The front wheels of our pool robot need a tyre that grips wet tile and vinyl liner without marking it. The wheel's rim is 84 mm across and tapers by 0.6 mm in diameter towards the outside. It runs from 27 to 54 mm, measured outward from the wheel's inner face. A toothed track runs beside it up to 26 mm, and the wheel's cap closes the outer end at 54 mm, overlapping the tyre by 2 mm.

The rolling diameter is nominally 96 mm, as it must match the rear tyre through the track's ratio. At worst, on a dry pool deck, the tyre carries 25 N and passes 15 N of drive, or 0.7 N m. It must go on by hand, without adhesive, and stay put in chlorinated water. Quantity: 40,000 a year.

With no adhesive allowed, the tyre has to hold by its own stretch. The bore is moulded to 0.99 of the rim's diameter, 83.2 mm, and follows the rim's taper. I estimate 35 N of hoop tension from that 1%. It presses on the rim with 2π × 35 = 220 N in all. At a friction of 0.4 the tyre holds 220 × 0.4 × 0.042 = 3.7 N m, five times the need.

TPU is elastic enough to stretch on by hand, and it can be injection moulded on a plain core. It shrinks by about 1% as it cools, so the core is cut to about 84 mm, the rim's own size, for a bore of 83.2 mm; the chosen grade's shrinkage sets the exact figure.

The tyre fills the seat from 27 to 54 mm, 1 mm clear of the track. The body is 94 mm across, and sixty fine ribs bring it to 96 mm. They lie across the tread, about 5 mm apart, and narrow outward. At 1 mm high and 2 mm thick at the root they hardly bend, but the gaps between them are channels for the water. The outer edge is rounded by 1.5 mm.

The part in CadQuery (millimetres):

```python
"""Front tyre."""

import cadquery as cq

FRONT_R = 48
TYRE = 6
TYRE_BORE = 0.99
WEB_AT = 27
RIM_END = 54

radius = FRONT_R
ribs = 60

bore = (radius - TYRE) * TYRE_BORE
tyre = (
    cq.Workplane("XZ")
    .polyline([(bore, WEB_AT), (radius - 1, WEB_AT), (radius - 1.3, RIM_END), (bore - 0.3, RIM_END)])
    .close()
    .revolve(360, (0, 0, 0), (0, 1, 0))
    .faces(">Z")
    .edges(cq.selectors.RadiusNthSelector(-1))
    .fillet(1.5)
)

rib = (
    cq.Workplane("XY", origin=(0, 0, WEB_AT))
    .polyline([(-1, -1.3), (1, -0.7), (1, 0.7), (-1, 1.3)])
    .close()
    .extrude(RIM_END - 2 - WEB_AT)
    .val()
)
tread = cq.Workplane("XY").polarArray(radius - 1, 0, 360, ribs).eachpoint(lambda loc: rib.moved(loc))

result = tyre.union(tread)
```
